- 16,000 pieces a year, for the base of a floor-mounted handling arm that is moved by fork truck.
- Job: backs the side of a truck-blade pocket, so that the pocket can't tip when the truck lifts.
- Datum: the top face of a steel bracket, 25 mm thick and 88 mm wide, at its outer end. The piece stands on this face.
- In front: the pocket, a steel box 100 mm long, flush with the bracket's end. Its side reaches 64 mm above the datum, but is flat only up to 49 mm, where a 15 mm corner radius begins.
- Behind: an upright 12 mm lug on the centreline, welded on up to 52 mm above the datum.
- Load: 10.6 kN from the pocket toward the lug, spread over the width and centred 37 mm above the datum.
- Wet shop floor, painted surroundings.

The pocket pushes the plate over about its foot. If the lug behind gave no help, the moment would be 10.6 kN × 37 mm = 392 N m. Over the 88 mm that stand on the bracket, a 12 mm plate has a section modulus of 2,112 mm³, so it sees 186 MPa. That is within the 235 MPa of mild steel. At 10 mm it would reach 267 MPa and yield.

The width equals the pocket's length, so the push enters over the whole plate. The height is 72 mm, 8 mm more than the pocket. The pocket's rounded corner and the plate then form an open groove, which a weld can fill from above.

This leaves a plain rectangle without holes or bends. It is laser cut from 12 mm sheet, tumbled to remove the burrs, and painted after welding.

The model, in FreeCAD:

```python
"""Pocket plate, drawn lying flat: y points up from the bracket's top face at y = 0, and z from the lug toward the pocket."""

import FreeCAD as App
import Part
from FreeCAD import Vector

POCKET_LENGTH = 100
EYE_T = 12

result = Part.makeBox(POCKET_LENGTH, 72, EYE_T, Vector(-POCKET_LENGTH / 2, 0, 0))
Part.show(result)
```
